- Closes the free end of a shallow electrical box that swings like a door. Datum: the box's underside (height), its front face (depth), its outer end (inward).
- Box body: a channel of 1.2 mm sheet, 260 high and 85 deep, open at the back and at this end. Along the back, floor and roof carry lips 12 mm wide. Their ends are cut on a slant, from 3 mm inward at 2.7 mm from the body's underside or top, to 17.3 mm inward at the lip's inner edge; the bends themselves run out to the body's end.
- A steel catch tab is joined to the outside at height 25 to 63, depth 63 to 85; a magnet pulls on it with 40 N.
- One M3 clinch nut, shank 4.2 mm, is wanted at the back, 7 mm inward, height 102.
- Seen from the aisle together with the body, and should look like one piece with it.
- Indoors, 20 to 25 °C; 200 a year.

If this wall were folded from the body's own sheet, the brake's punch would have to reach under the lips, and it can't. I make the end a separate piece and weld it in. It is the same 1.2 mm mirror-polished 304, so the seams can be polished over.

The wall fits between floor and roof, behind the front sheet, and ends flush with the body. Its front corners are rounded by 1.2 mm to follow the bends there. At the back it turns inward into a lip 17 mm wide. The lip's ends are mitred to match the body's, with a 0.4 mm gap, so the open side gets a frame all round.

That lip also stiffens the edge beside the catch, where 40 N pulls each time the box is opened. A 4.2 mm hole in it takes the clinch nut. The wall is otherwise plain, which leaves the outside free for the tab.

The part in OpenSCAD (millimetres):

```openscad
/* Catch end. x = 0 is the box's middle, 340 inward from this outer end; y = 0 is the front face; z = 0 lies 5 below the underside. */

$fn = 96;
eps = 0.1;

CLINCH_HOLE = 4.2;
HALF = 340;
FLOOR = 5;  // the box's underside
BOX_H = 260;
BOX_D = 85;
BOX_T = 1.2;
BOX_LIP = 12;
BOX_WIDE_LIP = 17;
MITRE_GAP = 0.3;
BOX_TOP = FLOOR + BOX_H;
LIP_HOLE = [7 - HALF, 107];  // x, z

root = 2 * BOX_T + MITRE_GAP;
foot = FLOOR + root + MITRE_GAP;
top = BOX_TOP - root - MITRE_GAP;
low = FLOOR + BOX_T;
high = BOX_TOP - BOX_T;

function arc(centre, r, from, to, steps = $fn / 4) =
    [for (i = [0:steps])
        let (a = from + (to - from) * i / steps)
        centre + r * [cos(a), sin(a)]];

// Sheet bent from the end wall into the lip, at an inside radius of BOX_T
module fold() {
    bend = [-HALF + 2 * BOX_T, BOX_D - 2 * BOX_T];
    translate([0, 0, foot])
        linear_extrude(top - foot)
            polygon(concat(
                arc(bend, 2 * BOX_T, 90, 180),
                [[-HALF, 2 * root], [-HALF + BOX_T, 2 * root]],
                arc(bend, BOX_T, 180, 90),
                [[-HALF + root, BOX_D - BOX_T], [-HALF + root, BOX_D]]
            ));
}

module wall() {
    translate([-HALF, 0, 0])
        rotate([90, 0, 90])
            linear_extrude(BOX_T)
                polygon(concat(
                    arc([2 * BOX_T, low + BOX_T], BOX_T, 180, 270),
                    [[BOX_D - root, low], [BOX_D - root, high]],
                    arc([2 * BOX_T, high - BOX_T], BOX_T, 90, 180)
                ));
}

module mitred_lip() {
    translate([0, BOX_D, 0])
        rotate([90, 0, 0])
            linear_extrude(BOX_T)
                polygon([
                    [-HALF + root - eps, foot],
                    [-HALF + root, foot],
                    [-HALF + BOX_WIDE_LIP, FLOOR + BOX_LIP + MITRE_GAP],
                    [-HALF + BOX_WIDE_LIP, BOX_TOP - BOX_LIP - MITRE_GAP],
                    [-HALF + root, top],
                    [-HALF + root - eps, top]
                ]);
}

// An end wall with its mitred lip
module box_end() {
    difference() {
        union() {
            // Welded into the shell, since no punch of the brake reaches under the lips
            fold();
            wall();
            mitred_lip();
        }
        translate([LIP_HOLE[0], BOX_D + eps, LIP_HOLE[1]])
            rotate([90, 0, 0])
                cylinder(d = CLINCH_HOLE, h = BOX_T + 2 * eps);
    }
}

box_end();
```
